A third of the way along the tapering tail of a small unmanned aircraft, a frame must keep the thin plastic shell in shape while the tail pushes up or down with 150 N, 870 mm further aft. Inside, the shell there is 200 mm wide and reaches from 90 mm below the thrust line to 114 mm above; 15 mm aluminium angles run through its four corners, with their heels at 85 mm from the middle under the deck and 80 mm over the belly, and a 40 × 2.1 mm strip runs along the top and bottom seams. A 6 mm equipment tray, its top 40 mm below the thrust line, ends against the frame's front, and cables and air hoses pass aft above it; 40 frames are needed a year.

The tail's push makes 150 × 0.87 = 130 N m here. The four corner angles carry it lengthwise, so the frame must hold the section open without cutting them.

It is laser-cut from 6 mm birch plywood. Each corner is notched about 1.5 mm clear of its angle. Top and bottom are cut straight, 4.75 mm inside the shell's outer crown, so that the seam strips pass as well. Elsewhere the edge follows the shell closely and is bonded to it.

A window of 160 × 106 mm with 16 mm corners lets cables and hoses through and leaves side webs about 20 mm wide. Its sill lies 8 mm above the tray's top, so the tray's end has solid wood behind it. A 24 mm hole sits in the web below.

The model, in CadQuery:

```python
"""Cone frame. Its corners are cut away for the longerons, its crowns for the seam's straps.

It is drawn lying flat: x across from the middle, y up from the thrust line, z forward from the middle of its thickness.
In the fuselage's own lines, from which it is worked out, y runs aft from the spinner's tip and z up from the thrust line.
"""

import math
import cadquery as cq

BOND = 0.15  # glue line between skins and what they hold
LEFT, RIGHT = 1, -1
SIDES = (LEFT, RIGHT)
BODY_WALL = 2
KINK_Y, HALF_WIDTH, BELLY_Z = 1370, 142, -143
CROWN = 2.5  # belly and deck fall away from the seam, so that the halves leave their tools
CORNER_LOW, CORNER_HIGH = 26, 20
DECK_Z = 146  # at the kink
HUMP_Y, HUMP_H, HUMP_REAR = 930, 50, 215  # the deck rises over the wing
CONE_END = (2690, 25, 5, 57, 16, 12)
PLY = 6
CONE_FRAME_Y = 1820
TRAY_Z = -40
LONGERON = 15
STRAP_T = 2.1


def tan(degrees):
    return math.tan(math.radians(degrees))


def sin(degrees):
    return math.sin(math.radians(degrees))


def cos(degrees):
    return math.cos(math.radians(degrees))


def body_row(y):
    """Half width, belly, deck and corner radii of the cone at y, on the straight lines from the kink to its end."""
    deck = DECK_Z + HUMP_H * math.exp(-(((KINK_Y - HUMP_Y) / HUMP_REAR) ** 2))
    kink = (HALF_WIDTH, BELLY_Z, deck, CORNER_LOW, CORNER_HIGH)
    t = (y - KINK_Y) / (CONE_END[0] - KINK_Y)
    return tuple(p + (q - p) * t for p, q in zip(kink, CONE_END[1:]))


def corner(half, z, r, up, angles):
    """Three points on a corner's radius, between a crowned flat and the slab side."""
    centre = z - up * ((half - r) * tan(CROWN) + r / cos(CROWN))
    return [(half - r + r * sin(a), centre + up * r * cos(a)) for a in angles]


def frame_blank(y, thickness, gap=BOND):
    """What fits inside the fuselage over a frame's thickness."""
    wall = BODY_WALL + gap
    a, b = body_row(y - thickness / 2), body_row(y + thickness / 2)
    t = [wall * math.hypot(1, (b[i] - a[i]) / thickness) for i in range(3)]
    half, low, high = min(a[0], b[0]) - t[0], max(a[1], b[1]) + t[1], min(a[2], b[2]) - t[2]
    r_low, r_high = (min(a[i], b[i]) - wall + 0.2 for i in (3, 4))
    belly = corner(half, low, r_low, -1, (CROWN, 45, 90))
    deck = corner(half, high, r_high, 1, (90, 45, CROWN))
    return (
        cq.Workplane("XY")
        .moveTo(0, low)
        .lineTo(*belly[0])
        .threePointArc(belly[1], belly[2])
        .lineTo(*deck[0])
        .threePointArc(deck[1], deck[2])
        .lineTo(0, high)
        .close()
        .extrude(thickness / 2, both=True)
        .mirror("YZ", union=True)
    )


def block(x, y):
    """A cutter between two x and two y, thicker than the frame."""
    return (
        cq.Workplane("XY")
        .center(sum(x) / 2, sum(y) / 2)
        .rect(abs(x[1] - x[0]), abs(y[1] - y[0]))
        .extrude(PLY, both=True)
    )


half, low, high, r_low, r_high = body_row(CONE_FRAME_Y)
sill = TRAY_Z + 8

result = frame_blank(CONE_FRAME_Y, PLY, BOND / 5)
result = result.cut(block((22 - half, half - 22), (sill, high - 42)).edges("|Z").fillet(16))

for z, r, up in ((low, r_low, -1), (high, r_high, 1)):
    x = half - r - LONGERON - 1.5
    for s in SIDES:
        result = result.cut(block((s * x, s * half), (z, z - up * ((half - r) * tan(CROWN) + BODY_WALL + LONGERON + 1.5))))
    result = result.cut(block((-half, half), (z + up, z - up * (BODY_WALL + STRAP_T + 2 * BOND + 0.35))))

result = result.cut(cq.Workplane("XY").center(0, (low + sill) / 2 - 4).circle(24 / 2).extrude(PLY, both=True))
```
